- Carries the wrist-bend drive along a robot's forearm, round a separate Ø12 shaft.
- Positions run from the shoulder in the root gear where the tube starts.
- Root gear: hexagonal socket, 22 across flats with 4.2 mm corner radii, 0 to 10 mm; then a Ø25 bore to 22 mm.
- Outside, all with Ø25 bores: bearings at 22–29, 547–559 and 661–673 mm; seal rings and collars beside them.
- Inside: an HK 1212 needle bearing (Ø18) at 32–44 mm, and 12 × 18 × 3 shaft seals at 45–48 and 685.3–688.3 mm.
- Wrist gear: Ø25 bore, 5 × 3 × 12 key centred at 681.3 mm with its underside 10.6 mm from the axis. The gear's web stands at 689.3 mm.
- Peak torque 12 N m, up to 2,250 rpm.
- 800 a year.

Every ring outside has a 25 mm bore, so I start from ground Ø25 tube and leave most of its surface alone. The material is 42CrMo4, sawn to 688.8 mm, which stops 0.5 mm short of the wrist gear's web.

A 4 mm wall gives a Ø17 bore: 2.5 mm clear of the inner shaft, and easily bored out to Ø17.98 for needle bearing and seals. The longest free span is about 528 mm. There the first whirling speed works out near 13,000 rpm, almost six times the running speed.

At the root end the tube is turned to Ø23.5 for 10.5 mm and milled to a hexagon 21.98 mm across. The smaller diameter clears the socket's rounded corners, and 2 mm of wall remains under each flat.

At the wrist end a shallow key seat leaves 2.1 mm above the bore, and 1.6 mm where it reaches over the seal's seat.

The part in CadQuery (millimetres):

```python
"""J5 drive tube. Here z counts from the apex of the root gear's cone, so the tube starts at z = 206."""

import math
import cadquery as cq

SLANT, SHAFT_OFFSET = 9, 146  # the wrist's drive shafts leave J4 at this angle, and meet J5 so far from the wrist centre
SHAFT_RUN = SHAFT_OFFSET / math.sin(math.radians(SLANT))
NEEDLES = (12, 18, 12)
SHIM = 0.5
PLAY = 0.04
NEEDLE_SEAT = NEEDLES[1] - 0.02
SHAFT_SEAL = (12, 18, 3)
DRIVE_TUBE = (25, 4)
DRIVE_FLATS = 22
DRIVE_NOSE = 23.5
DRIVE_FLATS_END = 216
J5_CONE_SEAT = 206
NEEDLE_PLACES = (188.5, 238)
J5_BEVEL_WEB = 38
TUBE_END = J5_BEVEL_WEB + SHIM
NEEDLE_SEAT_END = NEEDLE_PLACES[1] + NEEDLES[2] + SHAFT_SEAL[2] + 1
HEAD_SEAT_END, DRIVE_NOSE_END = TUBE_END + SHAFT_SEAL[2] + 0.5, DRIVE_FLATS_END + 0.5
KEY = (5, 3, 12)
KEY_MIDDLE = 46
KEY_FLOOR = 10.6


def disc(diameter, start, end):
    return cq.Workplane("XY", origin=(0, 0, start)).circle(diameter / 2).extrude(end - start)


def flats(across, start, end):
    """A hexagon with a flat on +x."""
    return (
        cq.Workplane("XY", origin=(0, 0, start))
        .polygon(6, across / math.cos(math.radians(30)))
        .extrude(end - start)
        .rotate((0, 0, 0), (0, 0, 1), 30)
    )


def key(middle):
    """A round-ended key on +x of a shaft, or its seat."""
    width, height, length = KEY
    return (
        cq.Workplane("YZ", origin=(KEY_FLOOR, 0, middle))
        .slot2D(length, width, 90)
        .extrude(height)
    )


diameter, wall = DRIVE_TUBE
end = SHAFT_RUN - TUBE_END

nose = flats(DRIVE_FLATS - PLAY / 2, J5_CONE_SEAT, DRIVE_NOSE_END).intersect(
    disc(DRIVE_NOSE, J5_CONE_SEAT, DRIVE_NOSE_END)
)

tube = (
    disc(diameter, DRIVE_NOSE_END, end)
    .union(nose)
    .cut(disc(diameter - 2 * wall, J5_CONE_SEAT, end))
    .cut(disc(NEEDLE_SEAT, J5_CONE_SEAT, NEEDLE_SEAT_END))
    .cut(disc(NEEDLE_SEAT, SHAFT_RUN - HEAD_SEAT_END, end))
    .cut(key(SHAFT_RUN - KEY_MIDDLE))
)

result = tube
```
